- Rear shell of a busbar current transformer; keeps a 720 V bar from the coil.
- Datum: window axis at the joint; x across, y up, z rearward; mm. Case top is y 32.5.
- Through it: bars 30 x 10, 25 or 20 wide; 22 cable.
- Front shell: 0.9 tube round the window, ending at z 1.2; lip 0.8 thick, 1.2 long; four 2.5 screws, 49 x 56 apart, reaching z 8.
- Coil: bore 38.8, outside 53.2, end at z 14.35, foam behind.
- Terminals at x ±15.5: plate underside y 34; legs 5.2 wide, outer face z 7.5, shoulders y 29.85; 87 N sideways each.
- Cover: inside depth 26.1, rests at y 37.3, pulled down by an M3 nut on the joint.
- Feet: slots 10.6 x 3 at x ±15.5, y −29.9.
- Surface path from bar to coil at least 14; V-0.
- 100,000 a year.

The hard part is the window seam, so this shell carries a sleeve that runs 30.3 mm from its face and covers the front tube by 14 mm, with 0.2 mm of play. The sleeve also carries the coil. Two ribs, 1.3 mm thick with 45° noses, lead the ring on and centre it to 0.5 mm.

PC-ABS V0 is moulded along the window's axis, with 1.8 mm case walls and 0.5° draft. The sleeve thins to 0.9 mm over the front tube and the rim to 0.8 mm beside the rebate, so the grade must be rated V-0 at 0.8 mm. Every pocket opens at the joint or the face, so the tool needs no slides.

The terminal slots narrow by 3° a side until they grip the legs by 0.05 mm, and ramps catch the shoulders. 87 N spread over 2.04 x 1.21 mm of slot wall is about 35 MPa, below the 55 at which the plastic yields. The taper bears on the leg's outer edge first, though, so this needs a test.

A rebate takes the lip. Pilot holes of 2 mm let the screws form their own threads over 8 mm. Half of the cover's plinth stands on top, with a pocket whose web keeps the nut on the joint.

The model, in CadQuery:

```python
"""Rear half."""

import cadquery as cq
from math import atan2, cos, degrees, radians, sin, sqrt, tan

CASE_W, CASE_H, CASE_D = 58, 65, 35
HALF_D, TOP = CASE_D / 2, CASE_H / 2
CASE_R, EDGE_R = 2, 0.8
DRAFT, SHUT_OFF_DRAFT = 0.5, 3
WALL = 1.8
ROOM_D = HALF_D - WALL
PLAY, COIL_PLAY = 0.2, 0.5  # a side: between mouldings, and round the coil
LIP_T, LIP_H = (WALL - PLAY) / 2, 1.2
RIB_T, ROOT_R = 1, 0.6
WINDOW_W, WINDOW_H = 31.3, 12  # CT window for bar 30 x 10; the draft leaves 31 at the joint
BAR_STEPS = [(26.4, 7), (21.5, 8)]  # width and depth under the axis, for bars 25 and 20 wide
CABLE_D = 24
NOTCH_W, NOTCH_TOP = 11.5, 13
WINDOW_R = 0.3
TUBE_T, TUBE_L, SLEEVE_T = 0.9, HALF_D + LIP_H, 2.25  # the front half's tunnel is a tube that slides into the rear half's sleeve
TUNNEL_LAP = 14  # creepage from the bar to the coil for up to 1000 V
COIL_RIB_T, COIL_RIB_L, COIL_RIB_NOSE = 1.3, 22, 2
HOLE_D, HOLE_PITCH = 5.6, (49, 56)
REAR_HOLE_DEPTH = 9
BOSS_R = HOLE_D / 2 + 1.4
SLOT_W, SLOT_H, SLOT_PITCH, SLOT_Y = 10.6, 3, 31, -29.9
FIELD_DEPTH = 0.35
LABEL_FIELD, LABEL_Y = (40.8, 12.2), 24.2
S_FIELD, S_FIELD_PITCH, S_FIELD_Y = (4.5, 4.6), 48.3, 20.4
P_FIELD, P_FIELD_Y = (17.3, 9), -26.1
COVER_D = 28.5
COVER_WALL = 1.2
COVER_GAP = 0.2
TRAY_Z = 5.8
PLINTH_W, PLINTH_WALL, PLINTH_D = 8.7, 1.5, COVER_D - 2 * COVER_WALL - 3 * PLAY
PLINTH_H = COVER_GAP + TRAY_Z - COVER_WALL
CORE_ID = 42.5
CORE_COAT, WINDING_T, OUTER_TAPE = 0.25, 1.4, 0.2  # epoxy; one layer of wire, 1.22 over its enamel; polyester
WOUND = CORE_COAT + WINDING_T
TAPED = WOUND + OUTER_TAPE
TERMINAL_PITCH = 31  # ring lugs are led 18 degrees outward, to the wire openings in the cover
TERMINAL_W, TERMINAL_D, TERMINAL_H = 9, 15, 2.7
STRIP_T = 1.21
OUTLINE_R = 0.6
PEDESTAL_W = TERMINAL_W + 1
SEAT_T, SEAT_RIB_W, SEAT_RIB_PITCH, SEAT_FLARE = 2.7, 3.4, 7, 1.5
GRIP = 0.05  # interference of a leg, across its neck and on its tag
NECK_W = 5.2
TAG_DROP = TERMINAL_H + SEAT_T - GRIP
COVER_THREAD = 3
CASE_THREAD = 2.5
NUT_AF, NUT_H = 5.5, 2.4  # ISO 4032 M3
FACE = cq.Workplane(origin=(0, 0, HALF_D))


def pair(pitch, y=0):
    return [(-pitch / 2, y), (pitch / 2, y)]


def rounded_rect(at, width, height, r):
    return at.rect(width - 2 * r, height - 2 * r).offset2D(r)


def mirrored(corners):
    return [(-x, y, r, 180 - end, 180 - start) for x, y, r, start, end in reversed(corners)]


def outline(corners, grow):
    """A closed wire round corners, counterclockwise.

    Each corner has a centre, a radius (negative where the outline is hollow)
    and the directions that the outline faces at its start and end.
    """
    arcs = [
        [
            cq.Vector(x + (r + grow) * cos(radians(a)), y + (r + grow) * sin(radians(a)), 0)
            for a in (start, (start + end) / 2, end)
        ]
        for x, y, r, start, end in corners
    ]
    edges = []
    for previous, arc in zip([arcs[-1]] + arcs, arcs):
        if (arc[0] - previous[2]).Length > 1e-6:
            edges.append(cq.Edge.makeLine(previous[2], arc[0]))
        edges.append(cq.Edge.makeThreePointArc(*arc))
    return cq.Wire.assembleEdges(edges)


def window_outline(grow=0):
    r, cable_r = WINDOW_R, CABLE_D / 2
    (w25, d25), (w20, d20) = BAR_STEPS
    # Fillets between the cable's circle and the flats
    low_y, side_y, top_x = -d20 - r, WINDOW_H / 2 + r, NOTCH_W / 2 + r
    low_x = sqrt((cable_r + r) ** 2 - low_y**2)
    side_x = sqrt((cable_r + r) ** 2 - side_y**2)
    top_y = sqrt((cable_r + r) ** 2 - top_x**2)
    low, side, top = (degrees(atan2(y, x)) for x, y in [(low_x, low_y), (side_x, side_y), (top_x, top_y)])
    right = [
        (low_x, low_y, -r, low, -90),
        (w20 / 2 - r, r - d20, r, -90, 0),
        (w20 / 2 + r, -d25 - r, -r, 0, -90),
        (w25 / 2 - r, r - d25, r, -90, 0),
        (w25 / 2 + r, -WINDOW_H / 2 - r, -r, 0, -90),
        (WINDOW_W / 2 - r, r - WINDOW_H / 2, r, -90, 0),
        (WINDOW_W / 2 - r, WINDOW_H / 2 - r, r, 0, 90),
        (side_x, side_y, -r, 90, side),
        (0, 0, cable_r, side, top),
        (top_x, top_y, -r, top, 0),
        (NOTCH_W / 2 - r, NOTCH_TOP - r, r, 0, 90),
    ]
    bottom = (0, 0, cable_r, -180 - low, low)
    return outline([bottom] + right + mirrored(right), grow)


def tunnel(grow, depth):
    """The window's outline, drafted from the face toward the joint."""
    body = FACE.circle(CABLE_D / 2 + grow).extrude(-depth, taper=DRAFT)
    steps = [(WINDOW_W, -WINDOW_H / 2, WINDOW_H / 2), (NOTCH_W, 0, NOTCH_TOP)]
    steps += [(width, -drop, 0) for width, drop in BAR_STEPS]
    for width, low, high in steps:
        step = FACE.center(0, (low + high) / 2).rect(width, high - low).offset2D(grow)
        body = body.union(step.extrude(-depth, taper=DRAFT))
    return body


def room_outline(grow=0):
    """The coil's room between the corner bosses and the sleeves of the foot slots."""
    r = ROOT_R + PLAY
    wall_x, wall_y = CASE_W / 2 - WALL, CASE_H / 2 - WALL
    boss_x, boss_y = HOLE_PITCH[0] / 2, HOLE_PITCH[1] / 2
    slot_x, slot_y = (SLOT_PITCH - SLOT_W) / 2, SLOT_Y + SLOT_H / 2
    # Fillet between the sleeve of a slot and the boss beside it
    root_y = slot_y + WALL + r
    root_x = boss_x - sqrt((BOSS_R + r) ** 2 - (root_y + boss_y) ** 2)
    root = degrees(atan2(-boss_y - root_y, boss_x - root_x))
    right = [
        (slot_x - WALL - r, r - wall_y, r, -90, 0),
        (slot_x, slot_y, -WALL, 0, -90),
        (root_x, root_y, r, -90, root),
        (boss_x, -boss_y, -BOSS_R, root, -90),
        (wall_x - r, BOSS_R + r - boss_y, r, -90, 0),
        (wall_x - r, boss_y - BOSS_R - r, r, 0, 90),
        (boss_x, boss_y, -BOSS_R, 90, 0),
        (boss_x - BOSS_R - r, wall_y - r, r, 0, 90),
    ]
    return outline(right + mirrored(right), grow)


def terminal_notches():
    """For each terminal, a slot that narrows from the joint until it grips the neck; its lower edges clear the tag's fillets."""
    width = NECK_W - GRIP + TERMINAL_D * tan(radians(SHUT_OFF_DRAFT))
    notch = (
        cq.Workplane(origin=(0, TOP - SEAT_T + OUTLINE_R, 0))
        .polyline([
            (-width / 2 - SEAT_FLARE, -SEAT_FLARE),
            (width / 2 + SEAT_FLARE, -SEAT_FLARE),
            (width / 2, 0),
            (width / 2, TAG_DROP),
            (-width / 2, TAG_DROP),
            (-width / 2, 0),
        ])
        .close()
        .extrude(TERMINAL_D / 2 + PLAY, taper=SHUT_OFF_DRAFT)
    )
    return notch.translate((-TERMINAL_PITCH / 2, 0, 0)).union(notch.translate((TERMINAL_PITCH / 2, 0, 0)))


def cover_screw_hole():
    return (
        cq.Workplane("XZ", origin=(0, TOP + PLINTH_H, 0))
        .circle(COVER_THREAD / 2 + PLAY)
        .extrude(PLINTH_H + 2 * WALL)
    )


def case_half(hole_depth, tunnel_depth):
    """What both halves have in common."""
    half = (
        rounded_rect(cq.Workplane(), CASE_W, CASE_H, CASE_R)
        .extrude(HALF_D, taper=DRAFT)
        .faces(">Z").edges().fillet(EDGE_R)
    )
    slope = tan(radians(DRAFT))
    room = cq.Solid.makeLoft(
        [room_outline(), room_outline(-ROOM_D * slope).translate(cq.Vector(0, 0, ROOM_D))], True
    )
    half = half.cut(room).union(tunnel(SLEEVE_T, tunnel_depth))
    ceiling = cq.selectors.BoxSelector((-CASE_W, -CASE_H, ROOM_D - PLAY), (CASE_W, CASE_H, ROOM_D + PLAY))
    half = half.edges(ceiling).fillet(ROOT_R)
    window = cq.Solid.makeLoft(
        [window_outline(-HALF_D * slope), window_outline().translate(cq.Vector(0, 0, HALF_D))], True
    )
    half = half.cut(window)
    rim = half.faces(">Z").val().innerWires()[0].Edges()
    half = half.newObject(rim).fillet(WINDOW_R)

    # Pedestals carry the terminals; ramps under the top wall draw them down by their tags
    half = half.union(
        cq.Workplane()
        .pushPoints(pair(TERMINAL_PITCH, TOP - WALL / 2))
        .rect(PEDESTAL_W, WALL / 2 + TERMINAL_H - STRIP_T, centered=(True, False))
        .extrude(PEDESTAL_W / 2, taper=DRAFT)
    )
    ramp = SEAT_T + (ROOM_D - TERMINAL_D / 2) * tan(radians(SHUT_OFF_DRAFT))
    half = half.union(
        cq.Workplane(origin=(0, 0, ROOM_D))
        .pushPoints([(x + dx, y) for x, y in pair(TERMINAL_PITCH, TOP - ramp) for dx, _ in pair(SEAT_RIB_PITCH)])
        .rect(SEAT_RIB_W, SEAT_T, centered=(True, False))
        .extrude(-ROOM_D, taper=SHUT_OFF_DRAFT)
    )

    # Foot slots and corner holes
    half = half.cut(
        FACE.pushPoints(pair(SLOT_PITCH, SLOT_Y)).rect(SLOT_W, SLOT_H).extrude(-HALF_D, taper=DRAFT)
    )
    half = half.cut(
        FACE.rarray(*HOLE_PITCH, 2, 2).circle(HOLE_D / 2).extrude(-hole_depth, taper=DRAFT)
    )

    # Sunk fields for the label and the polarity marks
    for points, field, r in [
        ([(0, LABEL_Y)], LABEL_FIELD, 0.4),
        (pair(S_FIELD_PITCH, S_FIELD_Y), S_FIELD, 0.4),
        ([(0, P_FIELD_Y)], P_FIELD, 1),
    ]:
        half = half.cut(rounded_rect(FACE.pushPoints(points), *field, r).extrude(-FIELD_DEPTH))

    # Plinth that seats the cover; a web in its pocket keeps the nut on the joint
    half = half.union(
        cq.Workplane(origin=(0, TOP - WALL / 2, 0))
        .rect(PLINTH_W, PLINTH_H + WALL / 2, centered=(True, False))
        .extrude(PLINTH_D / 2, taper=DRAFT)
    )
    pocket_h, pocket_d = NUT_H + 2 * PLAY, PLINTH_D / 2 - PLINTH_WALL
    half = half.cut(
        cq.Workplane(origin=(0, TOP + PLINTH_H - PLINTH_WALL - pocket_h / 2, 0))
        .rect(NUT_AF + PLAY, pocket_h)
        .extrude(pocket_d, taper=DRAFT)
    )
    web_from = NUT_AF / 2 / cos(radians(30)) + PLAY
    return half.union(
        cq.Workplane(origin=(0, TOP + (PLINTH_H - PLINTH_WALL) / 2, pocket_d))
        .rect(RIB_T, PLINTH_H)
        .extrude(web_from - pocket_d, taper=DRAFT)
    )


def sleeve_bore():
    """The room that the front half's tube takes in the rear half."""
    return tunnel(TUBE_T + PLAY, TUBE_L + PLAY).rotate((0, 0, 0), (0, 1, 0), 180)


half = case_half(REAR_HOLE_DEPTH, CASE_D - TUBE_L + TUNNEL_LAP)

# Two ribs on the sleeve lead the coil on and centre it to within its play
ribs_w = CORE_ID - 2 * TAPED - 2 * COIL_PLAY
nose = ribs_w / 2 - COIL_RIB_NOSE
ribs = (
    rounded_rect(cq.Workplane(origin=(0, 0, ROOM_D)), COIL_RIB_T, ribs_w, COIL_RIB_T / 3)
    .extrude(-COIL_RIB_L, taper=DRAFT)
    .intersect(cq.Solid.makeCone(nose, nose + COIL_RIB_L, COIL_RIB_L, cq.Vector(0, 0, ROOM_D - COIL_RIB_L)))
    .cut(tunnel(TUBE_T, CASE_D))
)
half = half.union(ribs).cut(sleeve_bore())

# Rebate for the lip and pilot holes for the case screws
rebate = (
    cq.Workplane(obj=room_outline(LIP_T + PLAY))
    .toPending()
    .extrude(LIP_H + PLAY)
    .cut(cq.Workplane().circle(CORE_ID / 2).extrude(LIP_H + PLAY))
)
depth, pilot = HALF_D - REAR_HOLE_DEPTH, 0.8 * CASE_THREAD / 2
pilot_holes = (
    cq.Workplane(origin=(0, 0, depth))
    .rarray(*HOLE_PITCH, 2, 2)
    .circle(pilot + depth * tan(radians(DRAFT)))
    .extrude(-depth, taper=DRAFT)
)
half = half.cut(rebate).cut(pilot_holes)
half = half.cut(terminal_notches()).cut(cover_screw_hole())

result = half
```
